If a robot's vertical lift shaft overruns upward, something soft must take the blow between a collar on the shaft and the nut above.

Measure from the shaft's lower end. The shaft is Ø25. The steel collar, Ø42, has its top at 50 mm. At the top of the working stroke the nut's end face, a Ø40 steel ring, stands at 98 mm; it must not be touched until the shaft goes beyond that. On the way up the buffer enters a Ø48 opening in a plastic cover.

Shaft, load and drive bring about 40 J at full speed. The buffer has to stay on the shaft by itself, without rattling, in a film of grease. Nut and shaft turn together, so it isn't rubbed. We build 1,000 robots a year with one each.

Forty joules need travel, and a long urethane tube gives it. At a mean force of 10 kN the sleeve has to shorten by 4 mm, a tenth of its 41 mm. That is an estimate still to be tested.

The length follows from the room: 48 mm between collar and nut, less 7 mm that stays free at the top of the stroke. The outside is Ø44, which covers the nut's end ring and leaves 2 mm all round in the cover's opening. The bore is 24.5 mm, half a millimetre under the shaft, so the sleeve is stretched on by hand and grips. An overrun simply pushes it down onto the collar.

With plain square ends it can be cut from bought tube, and no mould is needed.

The model, in CadQuery:

```python
"""Stop sleeve. The urethane buffer of the up stroke. It grips the shaft; an overrun pushes it down onto the collar.
z = 0 is the sleeve's lower end, which sits 55 mm above the shaft's lower end."""

import cadquery as cq

SLEEVE_D = 44
SLEEVE_BORE = 24.5
SLEEVE_LENGTH = 41

sleeve = (
    cq.Workplane("XY")
    .circle(SLEEVE_D / 2)
    .circle(SLEEVE_BORE / 2)
    .extrude(SLEEVE_LENGTH)
)

result = sleeve
```
